Two coolant hoses, 11 mm thick, leave a server through a low-profile PCIe slot. We need the plate that closes this slot around them and still lets warm air out.

Datum: the corner where the plate's outer face meets the slot's screw seat, on the slot's centreline. The plate runs 79.2 mm from there and is 18.42 mm wide, as the PCIe bracket standard asks. The frame against its outer face is open from 7 to 74 mm, 17 mm wide. The plate's last 3 mm slide into a gap 1.2 mm deep and 11.6 mm wide. An M3 screw holds the other end: it enters the seat square, 6.5 mm outside the plate's face and, seen from outside with the seat on the right, 5 mm below the centreline.

The hoses pass at 16.5 and 39.5 mm, on the centreline, in rubber grommets made for a 14 mm hole in 0.8 mm sheet. Hoses may be tugged by hand. 2,000 a year.

The grommets and the 1.2 mm gap both suit 0.8 mm sheet, so I use 0.8 mm DC01 steel, punched and folded once, then tumbled and nickel-plated against rust at the cut edges. One plate per server is too few for a die of its own.

The end narrows to a tongue 10.2 mm wide, which enters the 11.6 mm gap. At the other end a tab 10.6 mm long is folded outwards and takes the screw through a 3.4 mm hole.

The two 14 mm holes leave 2.2 mm of metal on each side of the plate and 9 mm between them. That's narrow but nearly three times the sheet's thickness, and an outward tug on a hose presses the plate against the frame. The space left over is perforated with 3 mm holes: three between the grommets and thirteen towards the tongue, all over the frame's opening so that air passes.

The part in CadQuery (millimetres):

```python
"""Hose blank."""

import cadquery as cq

SIDES = (-1, 1)


def row(middle, pitch, count):
    return [middle + pitch * (i - (count - 1) / 2) for i in range(count)]


BRACKET_W = 18.42
BRACKET_T = 0.8
BRACKET_SCREW = (-6.5, -5)
LOW = 79.2
TONGUE_L = 3
REAR_TAB = -31.5
HOSE_X = (8, -15)
GROMMET_D = 14
CLEAR_M3 = 3.4


def bracket(length):  # PCIe bracket
    body = (
        cq.Workplane("XY")
        .moveTo(-length, 0)
        .lineTo(-BRACKET_T, 0)
        .tangentArcPoint((0, -BRACKET_T), relative=False)
        .lineTo(0, -10.6)
        .lineTo(BRACKET_T, -10.6)
        .lineTo(BRACKET_T, -BRACKET_T)
        .tangentArcPoint((-BRACKET_T, BRACKET_T), relative=False)
        .lineTo(-length, BRACKET_T)
        .close()
        .extrude(BRACKET_W / 2, both=True)
    )
    for side in SIDES:
        notch = (
            cq.Workplane("XZ")
            .polyline([
                (-length, side * 5.1),
                (TONGUE_L - length, side * 5.1),
                (7 - length, side * BRACKET_W / 2),
                (-length, side * BRACKET_W / 2),
            ])
            .close()
            .extrude(BRACKET_T, both=True)
        )
        body = body.cut(notch)
    screw = cq.Workplane("YZ").center(*BRACKET_SCREW).circle(CLEAR_M3 / 2).extrude(BRACKET_T)
    return body.cut(screw)


def perforation(middle, columns, pitch=7.5, rows=3, row_pitch=4.4):
    return [
        (x, z)
        for n, m in ((columns, rows), (columns - 1, rows - 1))
        for x in row(middle, pitch, n)
        for z in row(0, row_pitch, m)
    ]


def holes(points, d):
    """Cutters through the long leg of the bracket, at (x, z)."""
    return cq.Workplane("XZ").pushPoints(points).circle(d / 2).extrude(BRACKET_T, both=True)


result = (
    bracket(LOW)
    .cut(holes([(REAR_TAB - x, 0) for x in HOSE_X], GROMMET_D))
    .cut(holes(perforation(-28, 1) + perforation(-60, 3), 3))
)
```
